Needed: a collar that completes a small belt pulley and fixes it to a motor shaft. Distances run from the shoulder where the pulley's teeth begin, toward the motor.

- It fits on the pulley's spigot, 7.03 mm in diameter and 7.3 mm long, and stays there.
- The spigot has a 2.7 mm cross hole at 4.3 mm. Under it lies the 3 mm motor shaft, with a flat 1.2 mm from the axis.
- An M2.5 x 5 grub screw must press on that flat and not stand out.
- The belt's edge runs 0.5 mm on the far side of the shoulder, its back at 6.7 mm radius. The collar keeps it from running off.
- The motor's mounting ring begins at 7.8 mm.
- Torque up to 7 mN m, up to 10,200 rpm; the screw is undone at service.
- 20 a year.

The grub screw sets the main diameter. Five millimetres from the flat end at 6.2 mm radius, so a 12.5 mm body just covers the screw. Between bore and outside there are 2.75 mm for the thread, about six turns. Phosphor bronze stands repeated tightening better than aluminium would at that length.

I turn the collar from bar and ream the bore to 7 mm, which grips the spigot by 0.03 mm. The threaded hole sits 4.3 mm from the shoulder, over the hole in the spigot.

At the belt's end a 1 mm flange of 14.5 mm diameter rises half a millimetre above the belt's back. Next to it the collar narrows to 10 mm. The whole piece is 6.5 mm long and stays 1.3 mm clear of the mounting ring.

The model, in CadQuery:

```python
"""Thumb pulley collar. The pulley's shoulder lies at Z = 26.8 (TEETH_Z), and the motor toward lower Z."""

import cadquery as cq

LEAD = 0.3  # lead-in of seats and shaft ends
PULLEY_HUB_Z, SET_SCREW_Z, TEETH_Z = 19.5, 22.5, 26.8
FLANGE_D = 14.5
SPIGOT_D = 7
COLLAR_D = 12.5

BOTTOM_Z = PULLEY_HUB_Z + 0.8

# Radius and height, with the edges broken
COLLAR = [
    (COLLAR_D / 2 - LEAD, BOTTOM_Z),
    (COLLAR_D / 2, BOTTOM_Z + LEAD),
    (COLLAR_D / 2, TEETH_Z - 2.1 - LEAD),
    (COLLAR_D / 2 - LEAD, TEETH_Z - 2.1),
    ((COLLAR_D - 2.5) / 2, TEETH_Z - 2.1),
    ((COLLAR_D - 2.5) / 2, TEETH_Z - 1),
    (FLANGE_D / 2 - LEAD, TEETH_Z - 1),
    (FLANGE_D / 2, TEETH_Z - 1 + LEAD),
    (FLANGE_D / 2, TEETH_Z - LEAD),
    (FLANGE_D / 2 - LEAD, TEETH_Z),
]
COLLAR_BORE = [
    (SPIGOT_D / 2 + LEAD, BOTTOM_Z),
    (SPIGOT_D / 2, BOTTOM_Z + LEAD),
    (SPIGOT_D / 2, TEETH_Z - LEAD),
    (SPIGOT_D / 2 + LEAD, TEETH_Z),
]

# What is revolved about Z: both contours run upward.
collar = (
    cq.Workplane("XZ")
    .polyline(COLLAR + COLLAR_BORE[::-1])
    .close()
    .revolve(360, (0, 0, 0), (0, 1, 0))
)

set_screw_hole = (
    cq.Workplane("YZ", origin=(0, 0, SET_SCREW_Z))
    .circle(2.5 / 2)
    .extrude(COLLAR_D / 2)
)

result = collar.cut(set_screw_hole)
```
